The motor of a 10,000 rpm mini centrifuge hangs on three rubber mounts, so that the rotor can find its own centre. One part joins motor and mounts.

- Datum: the motor's axis at its upper face.
- Motor: 35.8 mm across, below the datum. Its collar, 13 mm across, rises 4.5 mm. Two M3 threads lie 25 mm apart across the axis, 3.6 mm deep.
- Mounts: three, 26.5 mm from the axis and 120 degrees apart, one of them square to the line of the M3 threads. Each has a groove 10.6 mm across and 2 mm high.
- Room: a round tower, 73.5 mm across inside, in which the drive floats 1.5 mm to any side.
- Load: 0.35 kg of drive and loaded rotor, and 10 N when the rotor is pushed on.
- Cooling air rises past the motor.
- Indoors, shielded from spills; 10,000 a year.

Only the rubber should give, so the part between motor and mounts is a flat steel disc. Pushing the rotor on puts 3.3 N on each mount, up to 26.5 mm from the line of the motor's screws. Even a strip 10 mm wide would bend there by only 3.3 x 26.5³ / (3 x 210,000 x 6.7) = 0.015 mm.

The disc is 2 mm thick, which fills the mounts' grooves. At 70 mm across it keeps 1.7 mm from the tower, more than the 1.5 mm of float.

A 13.1 mm hole centres the motor on its collar, and two 3.4 mm holes pass its screws. Three 8 mm holes between the mounts lie outside the motor's can and add 150 mm² to the air's way up.

With no bends, holes and outline are stamped in one stroke of a compound die, so they keep their places to each other. The narrowest web, 3.2 mm outside each mount, and the smallest hole both exceed the sheet's thickness. Galvanised sheet needs no further coating in this dry place.

The part in OpenSCAD (millimetres):

```openscad
// Motor plate.

$fn = 96;

motor_boss = 13;
motor_screws = 25;
plate_d = 70;
plate_t = 2;
plate_vent = 8;
mount_r = 26.5;
mount_hole = 10.6;
eps = 0.01;

module hole(d) {
    translate([0, 0, -eps])
        cylinder(d = d, h = plate_t + 2 * eps);
}

module motor_plate() {
    difference() {
        cylinder(d = plate_d, h = plate_t);

        hole(motor_boss + 0.1);
        for (side = [-1, 1])
            translate([side * motor_screws / 2, 0, 0])
                hole(3.4);
        for (k = [0 : 2]) {
            rotate([0, 0, 90 + 120 * k])
                translate([mount_r, 0, 0])
                    hole(mount_hole);
            rotate([0, 0, 270 + 120 * k])
                translate([mount_r, 0, 0])
                    hole(plate_vent);
        }
    }
}

motor_plate();
```
